Keep a sealer's heating ribbon taut: it grows 0.8 mm with each pulse, and its length varies by 1.1 mm from piece to piece. From the centre of a brass post's flat top, tapped M3, the ribbon's end eyelet lies 25.4 mm up and 12.3 mm to the rear; the ribbon runs forward from there. The eyelet has a 3.2 mm hole and is 6 mm across. Around the post is a channel 10.2 mm wide, and a wall stands 7 mm in front of the post's axis. The part also carries the ribbon's 17 A in short pulses. Ribbons are changed by hand; 50,000 machines a year take one each.

Spring and conductor in one piece means phosphor bronze. I stamp it from 0.5 mm strip, 10 mm wide, and nickel-plate it. The foot is screwed to the post through a 3.4 mm hole and ends 5 mm in front of it, clear of the wall. Behind the post the strip turns up with a 2 mm inside radius, gentle enough for spring strip, and leans 10° back from upright.

The blade tapers from 10 to 6 mm, since the bending moment falls towards the top. There a tongue 2 mm wide passes through the eyelet, which rests on the shoulders and can be unhooked by hand.

Free, the blade leans 4 mm further back than it sits. Blade, bend and the free part of the foot together give about 1.3 N/mm, and so it pulls with about 5.2 N. At the bend that is 5.2 × 25.4/0.417 = 317 MPa, moderate for hard bronze. Growth and scatter together use 1.9 mm, so about half the pull always remains.

CAD program (CadQuery, mm):

```python
"""Tension leaf, drawn as it sits under the ribbon's pull; free, its top lies 4 mm further back."""

import math
import cadquery as cq


def sin(degrees):
    return math.sin(math.radians(degrees))


def cos(degrees):
    return math.cos(math.radians(degrees))


def tan(degrees):
    return math.tan(math.radians(degrees))


CLEAR = 3.4
DECK_Z = 95
WELL_Z = 67
TAPE_T = 0.13
RIBBON_Z = DECK_Z + TAPE_T
WASHER_T = 1.2
POST_HEAD = 1.5
POST_TOP = WASHER_T + POST_HEAD
LEAF_W, LEAF_T, LEAF_R, LEAF_TOE, LEAF_HEEL, LEAF_BEND, HOOK_W = 10, 0.5, 2, 5, 9, 80, 2
LEAF_RISE = RIBBON_Z - WELL_Z - POST_TOP
LEAF_L = (LEAF_RISE - LEAF_T * cos(LEAF_BEND)) / sin(LEAF_BEND)  # heel to the shoulders under the eyelet
LEAF_EDGE = [(LEAF_W / 2, 6, 3), (3, LEAF_L, 0.5), (HOOK_W / 2, LEAF_L), (HOOK_W / 2, LEAF_L + 2.2, 0.5)]


def at(place, x=0, y=0, z=0):
    """A point of that place in the leaf's frame, whose origin is the centre of the post's top."""
    return place.toWorldCoords((x, y, z)).toTuple()


def mirrored(edge):
    """All corners of a symmetric outline, from those on its right."""
    return [*edge, *[(-x, *rest) for x, *rest in reversed(edge)]]


def plate(corners, thickness):
    """A flat plate from corners (x, y) or (x, y, radius)."""
    body = cq.Workplane("XY").polyline([corner[:2] for corner in corners]).close().extrude(thickness)
    for x, y, *radius in corners:
        if radius:
            body = body.edges(cq.selectors.NearestToPointSelector((x, y, thickness / 2))).fillet(*radius)
    return body


blade = cq.Plane((-LEAF_HEEL, 0, 0), (0, 1, 0), (sin(LEAF_BEND), 0, cos(LEAF_BEND)))
bend = (LEAF_R + LEAF_T) * tan(LEAF_BEND / 2)  # heel corner to either end of the bend

leaf = (
    cq.Workplane("XZ")
    .moveTo(LEAF_TOE, 0)
    .lineTo(LEAF_TOE, LEAF_T)
    .lineTo(bend - LEAF_HEEL, LEAF_T)
    .tangentArcPoint(at(blade, 0, bend, LEAF_T)[::2], relative=False)
    .lineTo(*at(blade, 0, 4, LEAF_T)[::2])
    .lineTo(*at(blade, 0, 4)[::2])
    .lineTo(*at(blade, 0, bend)[::2])
    .tangentArcPoint((bend - LEAF_HEEL, 0), relative=False)
    .close()
    .extrude(LEAF_W / 2, both=True)
    .edges("|Z and >X")
    .fillet(2)
)
upright = plate(mirrored([(LEAF_W / 2, 4), *LEAF_EDGE]), LEAF_T)
leaf = leaf.union(cq.Workplane(obj=upright.val().moved(blade.location)))
leaf = leaf.cut(cq.Workplane("XY").circle(CLEAR / 2).extrude(LEAF_T))

result = leaf
```
